- Loose cover of a dirty-water tank under suction; lifted off by hand to rinse the tank.
- Datum: centre of the tank's rim, on its top. x toward the robot's middle, y rearward, z up. The tank stands in the robot's right half.
- Rim: 193 x 243 mm outside, 184 x 234 inside; its rear outer corner is cut off, 54 x 24 mm.
- Flutes of the tank's walls, about 30 mm wide, stand 9 mm into the opening: one at the middle of each end, and two on each long side, at y -39 and 41.
- Foam gasket on the rim, squeezed to 2.8 mm.
- At the middle of each end stands an ear of the carrying handle, whose pin reaches in to y ±113.6.
- The raised handle's legs stand 244 mm apart; the cover comes out between them. Folded, the handle lies at x 50 to 70.
- A float valve fills y -10 to 40, up to z 0. Tubes end at z -20.
- The robot's lid lies at z 19 in front, rising to 23 over the middle.
- Load: 10 kPa suction, about 430 N in all. 2,000 a year.

A flat 3 mm plate over this opening would sag some 13 mm under 10 kPa by the formula for small sags, still about 6 mm once its own stretching helps, and open its own seal. So three ribs cross it underneath, 14 mm deep. Each carries a strip about 75 mm wide, sags about 1.8 mm and sees 17 MPa, which ABS takes. Their places leave the float valve free, and they end above the tubes.

The ribs stop about 0.5 mm short of the tank's inner walls, so they also centre the cover. Two short ribs run to the ends and do the same lengthways.

The plate follows the rim's outside, 243 mm long, and so passes between the handle's legs. A notch at each end keeps it clear of the pins. Suction holds it down, so it needs no latch. An upright grip, 60 mm long and 10 mm above the plate, stands at x -35, on the side away from the folded handle.

The part in FreeCAD (millimetres):

```python
"""Dirty cover, in the robot's coordinates: the brief's datum lies at (-78.9, -8.65, 676), with its axes parallel to these."""

import math
import FreeCAD as App
import Part
from FreeCAD import Vector

Z = Vector(0, 0, 1)
WALL = 3  # moulded covers
DRAFT = 1
ROOT = 1
WELL_X = 179
WELL_FRONT = -134
WELL_BACK = 121
WELL_WALL = 3.2
TANK_X, TANK_FRONT, TANK_BACK = WELL_X - WELL_WALL - 2, WELL_FRONT + WELL_WALL + 2, 111.5  # the open lid stands behind y 118
TANK_SLANT = [(TANK_X, 88, 20), (120, TANK_BACK, 20)]  # passes the hinges of the open lid
DIRTY = (-TANK_X, 16)
TANK_TOP = 676
TANK_BEAD = 1.5
TANK_MIDDLE, FLUTES, FLUTE_W, FLUTE_DEPTH = (TANK_FRONT + TANK_BACK) / 2, (-48, 32), 28, 9  # y of the flutes that stiffen the long walls
TANK_COVER_Z = TANK_TOP + 2.8


def outline(corners, z):
    """A closed wire at height z through corners (x, y) and rounded corners (x, y, radius)."""
    points = [Vector(c[0], c[1], z) for c in corners]
    runs = []
    for k, c in enumerate(corners):
        here = points[k]
        if len(c) > 2 and c[2]:
            a = (points[k - 1] - here).normalize()
            b = (points[(k + 1) % len(points)] - here).normalize()
            half = a.getAngle(b) / 2
            p, q = here + a * (c[2] / math.tan(half)), here + b * (c[2] / math.tan(half))
            middle = here + (a + b).normalize() * (c[2] / math.sin(half) - c[2])
            runs.append((p, q, Part.Arc(p, middle, q).toShape()))
        else:
            runs.append((here, here, None))
    edges = []
    for (_, end, edge), (start, _, _) in zip(runs, runs[1:] + runs[:1]):
        if edge is not None:
            edges.append(edge)
        if (start - end).Length > 1e-6:
            edges.append(Part.LineSegment(end, start).toShape())
    return Part.Wire(edges)


def inset(corners, by):
    """The same corners, moved inward."""
    points = [Vector(c[0], c[1], 0) for c in corners]
    turn = math.copysign(1, sum(a.cross(b).z for a, b in zip(points, points[1:] + points[:1])))
    moved = []
    for c, before, here, after in zip(corners, points[-1:] + points, points, points[1:] + points[:1]):
        a, b = (here - before).normalize(), (after - here).normalize()
        p = here + Z.cross(a + b) * (turn * by / (1 + a.dot(b)))
        moved.append((p.x, p.y, *(max(r - by * turn * math.copysign(1, a.cross(b).z), 0.2) for r in c[2:] if r)))
    return moved


def rect(u0, u1, v0, v1, radius=0):
    return [(u0, v0, radius), (u1, v0, radius), (u1, v1, radius), (u0, v1, radius)]


def centred(at, w, h, radius=2):
    return rect(at[0] - w / 2, at[0] + w / 2, at[1] - h / 2, at[1] + h / 2, radius)


def prism(corners, start, end, draft=0):
    """An outline extruded from start to end; with draft it narrows toward the end."""
    if draft:
        narrowed = inset(corners, abs(end - start) * math.tan(math.radians(draft)))
        return Part.makeLoft([outline(corners, start), outline(narrowed, end)], True, True)
    return Part.Face(outline(corners, start)).extrude(Vector(0, 0, end - start))


def tank_plan(tank, flutes=(), recessed=False):
    """recessed: a flute in each end wall too, over which the bail's ear stands."""
    outer, inner = tank
    side = math.copysign(1, outer)
    section = ((0, -FLUTE_W / 2, 8), (FLUTE_DEPTH, 8 - FLUTE_W / 2, 2), (FLUTE_DEPTH, FLUTE_W / 2 - 8, 2), (0, FLUTE_W / 2, 8))
    flute = lambda x, inward: [(x + inward * deep, y + v, r) for y in flutes for deep, v, r in section]
    recess = lambda y, inward: [(sum(tank) / 2 + side * u, y + inward * deep, r) for deep, u, r in section if recessed]
    return [(inner, TANK_FRONT, 16), *recess(TANK_FRONT, 1), (outer, TANK_FRONT, 23), *flute(outer, -side), *((side * x, y, r) for x, y, r in TANK_SLANT),
            *recess(TANK_BACK, -1)[::-1], (inner, TANK_BACK, 16), *flute(inner, side)[::-1]]


def tank_cover(tank, depth):
    z, x, y, out = TANK_COVER_Z, sum(tank) / 2, TANK_MIDDLE, math.copysign(1, tank[0])
    mouth = prism(inset(tank_plan(tank, FLUTES, True), WALL + 0.3), z + 0.5, z - depth - 1, DRAFT)

    ribs = [rect(*sorted(tank), v - 1.3, v + 1.3) for v in (-95, -24, 54)]
    ribs += [rect(x - 1.3, x + 1.3, *span) for span in ((TANK_FRONT, -95), (54, TANK_BACK))]
    web = Part.makeBox(2 * WELL_X, WELL_BACK - WELL_FRONT, 1, Vector(-WELL_X, WELL_FRONT, z))
    web = web.multiFuse([prism(rib, z, z - depth, DRAFT) for rib in ribs]).removeSplitter()

    # the feet of the ribs, and the upright corners where two ribs meet
    roots = []
    for edge in web.Edges:
        c = edge.CenterOfMass
        foot = abs(c.z - z) < 0.01 and abs(c.x) < WELL_X - 1 and WELL_FRONT + 1 < c.y < WELL_BACK - 1
        meeting = abs(c.z - (z - depth / 2)) < 1 and abs(c.x - x) < 2 and -100 < c.y < 60
        if foot or meeting:
            roots.append(edge)
    web = web.makeFillet(ROOT, roots)

    plate = prism(inset(tank_plan(tank, recessed=True), -TANK_BEAD), z, z + WALL)
    grip_x = x + 35 * out
    grip = prism(centred((grip_x, y), 2.6, 60, 1), z + WALL, z + 13, DRAFT)
    plate = plate.fuse(grip).removeSplitter()  # with its grip
    foot = [e for e in plate.Edges
            if abs(e.CenterOfMass.z - (z + WALL)) < 0.01
            and abs(e.CenterOfMass.x - grip_x) < 2 and abs(e.CenterOfMass.y - y) < 31]
    plate = plate.makeFillet(ROOT, foot)

    return plate.fuse(web.common(mouth)).removeSplitter()  # the ribs locate it, and brace the rim


result = tank_cover(DIRTY, 14)
Part.show(result)
```
